In a robot's track, each wheel arm has two parallel plates, and a shock absorber stands midway between them on an M8 bolt. This part fills the space on either side of the shock absorber. Measure from the middle plane of the arm.

- The plates' inner faces are at ±45 mm.
- The shock absorber's eye is 23.4 mm wide with a 14.1 mm bore. It turns on a bush 14 mm across and 24 mm long, centred on the middle plane.
- The bolt clamps plates, bush and two of these parts into one stack. The eye must stay free to turn and must not wander sideways.
- With the stiffest shock absorber fully closed, the eye pushes with 2,630 N.
- The nearest wheel surface is 26 mm from the bolt's axis.
- The shock absorber's spring seat comes within 11 mm of the bolt's axis, and reaches 17 mm to each side of the middle plane.
- Wet and gritty.
- Ten arms a robot with two each, so 1,200 a year.

The load sits in the middle of a 90 mm gap, which is too wide for a bare M8 bolt. Where the bush ends, half the load, 1,315 N on a 33 mm lever, would bend the bolt to about 860 MPa. Clamped sleeves make a thicker beam. A ring 16 mm outside and 9 mm inside brings the same moment down to about 120 MPa, as long as the bolt stays tight.

In aluminium it may not. Sleeve and bush meet on a ring only 14 mm outside and 9 mm inside, where the moment gives 194 MPa. To keep these 90 mm² shut the bolt must pull with 17.5 kN, about all that an M8 of class 8.8 gives, and the edge of the joint then bears about 390 MPa. Aluminium 6061-T6 yields at about 275 MPa, so the edge is crushed and the bolt slackens. So the sleeve is of cold-drawn steel C45, zinc plated. The bush's designer is asked for the same steel and plating, 14 mm across and 24 mm long, with grease where the eye turns, so that the eye doesn't rust onto the bush. The arm's designer is asked for a bolt of class 10.9 with a nut of class 10, tightened to about 22 kN, and for plates left bare under sleeves, bolt head and nut, because paint there would creep and slacken the bolt. The edge then bears about 440 MPa, and this steel yields at about 500 MPa.

Its length is 45 − 12 = 33 mm, from bush to plate. Inside its chamfer the end face is 15 mm across, larger than the eye's 14.1 mm bore, so it also keeps the eye in place, with 0.3 mm of play on each side.

Aluminium bar is light and quick to cut, but too soft here. In steel a sleeve weighs 36 g instead of 12 g, which adds about 0.5 kg to a robot. The part is faced and drilled from both ends, then zinc plated. Both ends are alike, with a 0.5 mm chamfer, so none of the 1,200 can be fitted the wrong way round.

The model, in CadQuery:

```python
"""Lower shock sleeve, of cold-drawn steel C45, zinc plated. It lies along z; its end at z = 0 rests on the bush, 12 mm from the arm's middle plane."""

import cadquery as cq

EDGE = 0.5  # lead-in chamfer
ARM_IN = 45
SLEEVE_D = 16
SLEEVE_BORE = 9
SHOCK_BUSH = (14, 8.2, 24)  # the bolt clamps it between two sleeves, and the eye turns on it
SHOCK_GAP = SHOCK_BUSH[2] / 2


def sleeve(outside, bore, length):
    return (
        cq.Workplane("XY")
        .circle(outside / 2)
        .extrude(length)
        .faces("<Z or >Z")
        .edges()
        .chamfer(EDGE)
        .cut(cq.Workplane("XY").circle(bore / 2).extrude(length))
    )


result = sleeve(SLEEVE_D, SLEEVE_BORE, ARM_IN - SHOCK_GAP)
```
